- Yearly number: 2,000.
- It is the floor of a robot's wheel rocker, against which the fixed axle of a hub motor is drawn up.
- Datum: the part's middle, x along the axle, y along the robot.
- Above: two steel cheeks 4 mm thick, their outer faces at x = ±22. They are welded on, and each has a locating tab 20 mm long at y = 0.
- Below: the axle, 16 mm with flats 14 across, and a clamp block 46 × 44 mm. The block's four M5 screws come up at (±12, ±15) and reach 7 mm past its seat; two 6 mm dowels stand at (0, ±15).
- The tyre runs 57 mm outboard. Jolts of 650 N put 37 N m on the joint, and the motor adds up to 17 N m about the axle.
- Damp, dirty air near the floor.

The clamp's screws decide the thickness. They pull against 37 N m: with the axle bearing on the inner edge of a tab's notch, 29.7 mm from the far pair, each takes up to about 37 / (2 × 0.0297) = 620 N. An 8 mm plate gives room for all 7 mm of screw, so no nuts are needed between the cheeks.

The part is laser-cut from S235, 44 × 60 mm, flush with the cheeks' outer faces so that the welds run along the outside. A notch in each side edge takes a cheek's tab with 0.6 mm of play in length.

Tapping, reaming and zinc plating wait until after welding, because heat would move the dowel holes. Those two 6 mm holes set the direction of the axle, and so the wheel's toe. The flat underside takes the axle's flat and holds it against the motor's torque.

The model, in CadQuery:

```python
"""Drive web. The origin lies on the floor below the part's middle; its underside is at z = 89.5."""

import cadquery as cq

SIDES = (-1, 1)
WHEEL_D = 165
AXLE_Z = WHEEL_D / 2
AXLE_FLATS = 14
ARM_W = 44
ARM_T = 4
DRIVE_WEB = (-30, 30)
DRIVE_WEB_T = 8
TAB_L = 20
TAB_PLAY = 0.6
DOWEL_D = 6
CLAMP_DOWELS = [(0, -15), (0, 15)]
CLAMP_SCREWS = [(x, y) for x in (-12, 12) for _, y in CLAMP_DOWELS]
DRIVE_WEB_Z = AXLE_Z + AXLE_FLATS / 2


def web(w, ys, z, t, *bores):
    """A floor that is welded under two cheeks, with a notch in each side edge for a cheek's tab."""
    floor = cq.Workplane("XY", origin=(0, 0, z))
    mid = sum(ys) / 2
    part = floor.center(0, mid).rect(w, ys[1] - ys[0]).extrude(t)
    notches = (
        floor.pushPoints([(s * w / 2, mid) for s in SIDES])
        .rect(2 * ARM_T + TAB_PLAY, TAB_L + TAB_PLAY)
        .extrude(t)
    )
    part = part.cut(notches)
    for d, spots in bores:
        part = part.cut(floor.pushPoints(spots).circle(d / 2).extrude(t))
    return part


def make_drive_web():
    return web(ARM_W, DRIVE_WEB, DRIVE_WEB_Z, DRIVE_WEB_T, (5, CLAMP_SCREWS), (DOWEL_D, CLAMP_DOWELS))


result = make_drive_web()
```
